Sixty of these are needed a year, to pass the push and pull of a motor crank in a robot's shin to the heel of its foot. Each end holds a spherical plain bearing, size GEG8C: outer ring 19 mm across and 6 mm wide, ball 11 mm wide on an 8 mm pin. The bearing centres are 203.7 mm apart. Taking the heel's bearing as datum, its bore runs across the foot and the upper bore runs fore and aft, both square to the line between centres. The crank's radius is 28 mm and its peak torque 27 N m; at the end of travel it stands 68° off square to the rod. The joint works indoors and reverses at every step.

The worst force comes at the end of travel: 27 / (0.028 × cos 68°) = 2.6 kN. As a strut 203.7 mm long, a square shank of 8 mm with 3 mm corner radii buckles at about 4.3 kN. At 7 mm it would fall to about 2.3 kN and fail, so 8 it is.

I mill the rod in one piece from 7075-T6. That fixes both the length and the quarter turn between the bores, with no threaded joint to work loose under reversing load. Two outlines at right angles give the shape, each with an eye at one end.

The eyes are 23 mm across and 6 mm thick, as wide as the bearing's ring. Their 2 mm walls carry 2,600 / (2 × 2 × 6) = 108 MPa, besides the press fit. The bores are 18.98 mm, so the rings press in. Hollows of 12 mm radius lead from eyes to shank.

The part in FreeCAD (millimetres):

```python
"""Long ankle rod. In one piece, from the heel's ball."""

import math
import FreeCAD as App
import Part
from FreeCAD import Vector

X, Y, Z = Vector(1, 0, 0), Vector(0, 1, 0), Vector(0, 0, 1)
SHIN = 285
LEAD_IN = 0.4
ANKLE_STAND = 4
DOWEL_PRESS = 0.02
ANKLE_FACE = 8
ANKLE_DRIVES = {"upper": -82, "lower": -143}  # height
ANKLE_CRANK_R = 28
ANKLE_CRANK_BOSS = 12
HEEL_LEVER = 28
HEEL_BALL_Y = 17
RACE_D = 19
BALL_W = 11
RACE_W = 6
EYE_D, ROD_W, ROD_EDGE, ROD_NECK, ROD_CUTTER = 23, 8, 3, 22, 10  # the shank's edges are rounded from so far off each eye, with a cutter so wide


def belt(circles):
    """The outline that wraps counter-clockwise round circles (x, y, r); a negative radius is a hollow, none a sharp corner."""
    circles = [(Vector(c[0], c[1], 0), c[2] if len(c) > 2 else 0) for c in circles]

    def point(centre, r, heading):
        return centre + Vector(math.sin(heading), -math.cos(heading), 0) * r

    runs, edges = [], []
    for (a, ra), (b, rb) in zip(circles, circles[1:] + circles[:1]):
        heading = math.atan2((b - a).y, (b - a).x) - math.asin((rb - ra) / (b - a).Length)
        runs.append((point(a, ra, heading), point(b, rb, heading), heading, b, rb))
    for (start, end, heading, centre, r), following in zip(runs, runs[1:] + runs[:1]):
        edges.append(Part.LineSegment(start, end).toShape())
        if r:
            turn = (following[2] - heading) % (2 * math.pi)
            if r < 0:
                turn -= 2 * math.pi
            edges.append(Part.Arc(end, point(centre, r, heading + turn / 2), following[0]).toShape())
    return Part.Face(Part.Wire(edges))


def seat(shape, origin, axis, d, depth):
    """A bore that fits, with its lead-in."""
    shape = shape.cut(Part.makeCylinder(d / 2, depth, origin, axis * -1))
    return shape.cut(Part.makeCone(d / 2 + LEAD_IN, d / 2, LEAD_IN, origin, axis * -1))


CRANK_BALL_X = ANKLE_FACE + ANKLE_STAND + ANKLE_CRANK_BOSS + BALL_W / 2
ROD_PATH = (ROD_W + ROD_CUTTER) / 2 - ROD_EDGE


def rod_centres(which):
    """From ball to ball, and a little more than with crank and sole square to the shin, so that the crank swings as far up as down."""
    offset = Vector(HEEL_LEVER - CRANK_BALL_X, ANKLE_CRANK_R - HEEL_BALL_Y, SHIN + ANKLE_DRIVES[which])
    return round(offset.Length + 0.4, 1)


def rod_eyes(which):
    """The lower one's bore runs across the foot, the upper one's fore and aft."""
    return (Vector(0, 0, 0), Y), (Vector(0, 0, rod_centres(which)), X)


which = "upper"

length, half, r, sweep = rod_centres(which), ROD_W / 2, EYE_D / 2, 12
side = [(half + sweep, ROD_NECK - 1, -sweep), (half, length - ROD_NECK - 6), (RACE_W / 2 + sweep, length - ROD_NECK + 1, -sweep), (RACE_W / 2, length + EYE_D)]
outline = belt([(0, 0, r), *side, *((-x, *rest) for x, *rest in side[::-1])])


def edge(i, j, z):
    """What the cutter takes off one of the shank's edges, in section."""
    def p(x, y):
        return Vector(i * x, j * y, z)

    c = half - ROD_EDGE
    m = c + ROD_EDGE * math.sqrt(0.5)
    sides = Part.makePolygon([p(half, c), p(ROD_PATH, c), p(ROD_PATH, ROD_W), p(c, ROD_W), p(c, half)])
    arc = Part.Arc(p(c, half), p(m, m), p(half, c)).toShape()
    return Part.Face(Part.Wire(sides.Edges + [arc]))


# The same outline both ways, turned end for end
front = outline.extrude(Z * (2 * EYE_D)).translated(Z * -EYE_D).rotated(Vector(0, 0, 0), X, 90)
rod = front.common(front.rotated(Vector(0, 0, length / 2), Vector(1, 1, 0), 180)).removeSplitter()

for i, j in ((1, 1), (1, -1), (-1, 1), (-1, -1)):
    rod = rod.cut(edge(i, j, ROD_NECK).extrude(Z * (length - 2 * ROD_NECK)))
    for z, k in ((ROD_NECK, -1), (length - ROD_NECK, 1)):
        rod = rod.cut(edge(i, j, z).revolve(Vector(i * ROD_PATH, 0, z), Y * (i * k), 90))
    rod = rod.removeSplitter()

for centre, axis in rod_eyes(which):
    rod = seat(rod, centre + axis * (RACE_W / 2), axis, RACE_D - DOWEL_PRESS, RACE_W)

result = rod.removeSplitter()
Part.show(result)
```
